In a robot's elbow, a small motor turns a hollow shaft through one pair of spur gears, and the large gear is wanted here, 1,000 a year. The motor's pinion has 11 teeth of module 0.8, shifted by +0.4, and lies 70.4 mm from the shaft. Distances along the shaft count from the face of its bearing's inner ring. The pinion's teeth lie from 26 to 35 mm, and a circlip holds the gear at 34 mm. Up to 19 mm the shaft runs through another wheel's 36 mm bore. The shaft is 20 mm thick: a ground pilot 2.5 mm long, 6.5 mm of relief, then 38 involute teeth of module 0.5. The gear passes 27 N m at peak and turns at about 145 rpm, in oil. It may not rattle on the shaft, and its teeth won't be ground.

At 70.4 mm from an 11-tooth pinion, the wheel needs 165 teeth of module 0.8. It takes a shift of -0.4 to match the pinion's +0.4, which keeps that centre distance.

The peak tooth force is 27 / 0.066 = 410 N. Over a 7 mm face that makes 410 / (7 × 0.8) = 73 MPa, or some 180 MPa at the root with a form factor of 2.5, which case-hardened 16MnCr5 bears well. The 9 mm pinion overlaps the face on both sides.

The toothed disc sits at the circlip's end. From there a 28 mm hub runs back to the bearing, through the other wheel's bore with 4 mm to spare, so that ring, hub and clip lock the wheel endwise.

The blank is turned, broached and hobbed, then hardened. Only the pilot bore is ground, 0.015 mm under 20 mm, for a press fit that centres the wheel. The teeth are thinned by 0.028 mm, half of the mesh's play, which takes up hardening distortion.

The part in CadQuery (millimetres):

```python
"""Axis 5 wheel. z runs along the shaft toward the bearing, whose inner ring's face lies at z = 121; the brief's distances count back from there."""

import math
import cadquery as cq

GRIP = 0.008  # the hub's spline gaps under the width of the shaft's teeth
TIGHT = 0.015  # a pressed hub under its shaft's size
BACKLASH = 0.07
SPLINE_PLAY = 0.02
LEAD_IN = 0.3
SPLINE_MODULE, SPLINE_DEPTH, HUB_PILOT, RUN_OUT = 0.5, 0.75, 2.5, 6.5  # the flanks bear 40 MPa at most


class Gear:
    def __init__(self, module, teeth, shift=0, play=BACKLASH):
        self.module = module
        self.teeth = teeth
        self.shift = shift
        self.play = play

    @property
    def thinned(self):
        return self.module * self.play / 2

    @property
    def radius(self):
        return self.module * self.teeth / 2

    @property
    def tip(self):
        return self.module * (self.teeth + 2 + 2 * self.shift)


WHEEL_5 = Gear(0.8, 165, -0.4)
PLANE_5 = 87
WHEEL_FACE = 7
TUBE_REAR = 121
SHAFT_END = 84
HUB_D, SPLINE_D = 28, 20


def polar(radius, angle):
    return radius * math.cos(math.radians(angle)), radius * math.sin(math.radians(angle))


def half_tooth(gear, radius):
    """Half the angle that a 20 degree involute tooth covers at a radius, in degrees."""
    pressure = math.radians(20)
    thick = gear.module * (math.pi / 2 + 2 * gear.shift * math.tan(pressure)) - gear.thinned
    local = math.acos(min(gear.radius * math.cos(pressure) / radius, 1))
    return math.degrees(thick / 2 / gear.radius + math.tan(pressure) - pressure - math.tan(local) + local)


def toothed(gear, z):
    """The section of a spur gear, with a tooth on x."""
    radii = [gear.radius + gear.module * (gear.shift + h) for h in (-1.25, 0, 1)]
    flank = [(r, half_tooth(gear, r)) for r in radii]
    flanks = [
        [cq.Vector(*polar(r, side * a + k * 360 / gear.teeth), z) for r, a in flank[::-side]]
        for k in range(gear.teeth)
        for side in (-1, 1)
    ]
    edges = []
    for here, after in zip(flanks, flanks[1:] + flanks[:1]):
        edges += [cq.Edge.makeThreePointArc(*here), cq.Edge.makeLine(here[-1], after[0])]
    return cq.Wire.assembleEdges(edges)


def broach_section(gear, bore):
    """The corners of a hub's spline, whose gaps are narrower than the shaft's teeth."""
    flank = [
        (r, half_tooth(gear, r) - math.degrees(GRIP / 2 / r))
        for r in (bore - 0.15, bore + 0.15, bore + 0.45, bore + 0.8)
    ]
    return [
        polar(r, side * a + k * 360 / gear.teeth)
        for k in range(gear.teeth)
        for side in (-1, 1)
        for r, a in flank[::-side]
    ]


spline = Gear(SPLINE_MODULE, round(SPLINE_D / SPLINE_MODULE) - 2, play=SPLINE_PLAY)
spline_end = TUBE_REAR - HUB_PILOT - RUN_OUT
wheel_top = PLANE_5 + WHEEL_FACE
tip, hub = WHEEL_5.tip / 2, HUB_D / 2
splined, pilot = SPLINE_D / 2 - SPLINE_DEPTH, (SPLINE_D - TIGHT) / 2

# The blank, with a lead-in on each standing corner
wheel = (
    cq.Workplane("XZ")
    .polyline([
        (tip - LEAD_IN, PLANE_5),
        (tip, PLANE_5 + LEAD_IN),
        (tip, wheel_top - LEAD_IN),
        (tip - LEAD_IN, wheel_top),
        (hub, wheel_top),
        (hub, TUBE_REAR - LEAD_IN),
        (hub - LEAD_IN, TUBE_REAR),
        (pilot + LEAD_IN, TUBE_REAR),
        (pilot, TUBE_REAR - LEAD_IN),
        (pilot, spline_end),
        (splined + LEAD_IN, spline_end),
        (splined, spline_end - LEAD_IN),
        (splined, PLANE_5 + LEAD_IN),
        (splined + LEAD_IN, PLANE_5),
    ])
    .close()
    .revolve(360, (0, 0, 0), (0, 1, 0))
)

# The hub's spline
broach = (
    cq.Workplane("XY", origin=(0, 0, SHAFT_END))
    .polyline(broach_section(spline, splined))
    .close()
    .extrude(spline_end - SHAFT_END, clean=False)
)
wheel = wheel.cut(broach, clean=False)

# The gaps between the wheel's teeth
gaps = cq.Solid.extrudeLinear(
    cq.Wire.makeCircle(tip + 1, cq.Vector(0, 0, PLANE_5), cq.Vector(0, 0, 1)),
    [toothed(WHEEL_5, PLANE_5)],
    cq.Vector(0, 0, WHEEL_FACE),
)
result = wheel.cut(cq.Workplane(obj=gaps), clean=False)
```
